An intermediate gear carries the drive along a robot's wrist cheek to the bend axis. Its neighbours are a 24-tooth pinion 104 mm to one side and a 61-tooth wheel 141 mm to the other, all in one line, module 2, with faces from z 0 to 12.

It runs on a fixed 15 mm axle, on one ball bearing 6202 (15 x 35 x 11) at z 0 to 11. The bearing must not be able to walk out of the gear. Below z 0 the axle thickens to 28 mm at z −3. Screw heads reach up to z −2 from 41 mm off the axis outward, the rim of a reducer's case up to z −1 from 44 mm outward, and a gearbox flange lies at z −12. Above, a washer of 21 mm starts at z 11.

Tooth force is 750 N at peak, reversing, at up to 900 r/min in oil. Yearly need: 1,500.

Both centre distances give the same count: 104 − 24 = 141 − 61 = 80 teeth. The gear only bridges the distance, and its ratio cancels out.

The tooth load is light, but each tooth bends both ways and meets hardened neighbours, so the gear is of 16MnCr5: turned, hobbed, case-hardened, and ground in the bearing's seat. The face is 13 mm wide, 1 mm more than its mates.

With the centres in line, the two tooth forces add up to 1.5 kN on the bearing. The bearing goes in from below, against a shoulder with a 30 mm bore that clears the washer. A circlip groove, 37 mm across and 1.6 wide, lies just under z 0 and shuts it in. To make room for the groove, a 48 mm hub reaches down to z −5. It stays inside the ring of screw heads and 7 mm above the gearbox flange. The web is left solid.

The model, in CadQuery:

```python
"""Idler 5."""

import math
import cadquery as cq

SNUG = 0.02  # between a bearing or a bush and what it is pressed into


def polar(r, angle):
    return r * math.cos(math.radians(angle)), r * math.sin(math.radians(angle))


def hobbed(blank, module, teeth, z0, z1):
    """Cuts involute teeth of 20 degrees into the blank, with a tooth on +x."""
    pitch, backlash = module * teeth, 0.05 * module
    base, root, tip = pitch / 2 * math.cos(math.radians(20)), pitch / 2 - 1.25 * module, pitch / 2 + module + 0.1

    def involute(r):
        a = math.acos(base / r)
        return math.degrees(math.tan(a) - a)

    def half(r):
        return 90 / teeth + math.degrees(backlash / pitch) + involute(r) - involute(pitch / 2)

    radii = [root + (tip - root) * f for f in (0, 0.1, 0.35, 0.65, 1)]
    gaps = cq.Workplane("XY", origin=(0, 0, z0)).circle(tip + 1).moveTo(*polar(tip, 180 / teeth - half(tip)))
    for k in range(teeth):
        middle, next_middle = (k + 0.5) * 360 / teeth, (k + 1.5) * 360 / teeth
        left = [polar(r, middle - half(r)) for r in radii]
        right = [polar(r, middle + half(r)) for r in radii]
        gaps = (
            gaps.spline(left[-2::-1], includeCurrent=True)
            .lineTo(*right[0])
            .spline(right[1:], includeCurrent=True)
            .lineTo(*polar(tip, next_middle - half(tip)))
        )
    return blank.cut(gaps.close().extrude(z1 - z0))


BEARING_B = (15, 35, 11)
IDLER_5 = (2, 80, 0, 13)  # module, teeth, z0, z1
IDLER_HUB = (48, 5)
CIRCLIP_GROOVE = (37, 1.6)
EDGE = 0.5  # chamfer on all outer corners

module, teeth, _, top = IDLER_5
tip_r = module * (teeth + 2) / 2
hub_r, bottom = IDLER_HUB[0] / 2, -IDLER_HUB[1]
seat_r, seat_top = (BEARING_B[1] - SNUG) / 2, BEARING_B[2]
lip_r = (BEARING_B[1] - 5) / 2

idler_blank = (
    cq.Workplane("XZ")
    .polyline([
        (hub_r - EDGE, bottom),
        (hub_r, bottom + EDGE),
        (hub_r, 0),
        (tip_r - EDGE, 0),
        (tip_r, EDGE),
        (tip_r, top - EDGE),
        (tip_r - EDGE, top),
        (lip_r + EDGE, top),
        (lip_r, top - EDGE),
        (lip_r, seat_top + EDGE),
        (lip_r + EDGE, seat_top),
        (seat_r, seat_top),
        (seat_r, bottom + EDGE),
        (seat_r + EDGE, bottom),
    ])
    .close()
    .revolve(360, (0, 0, 0), (0, 1, 0))
)
circlip_groove = cq.Workplane("XY").circle(CIRCLIP_GROOVE[0] / 2).extrude(-CIRCLIP_GROOVE[1])

idler = hobbed(idler_blank.cut(circlip_groove), *IDLER_5)

result = idler
```
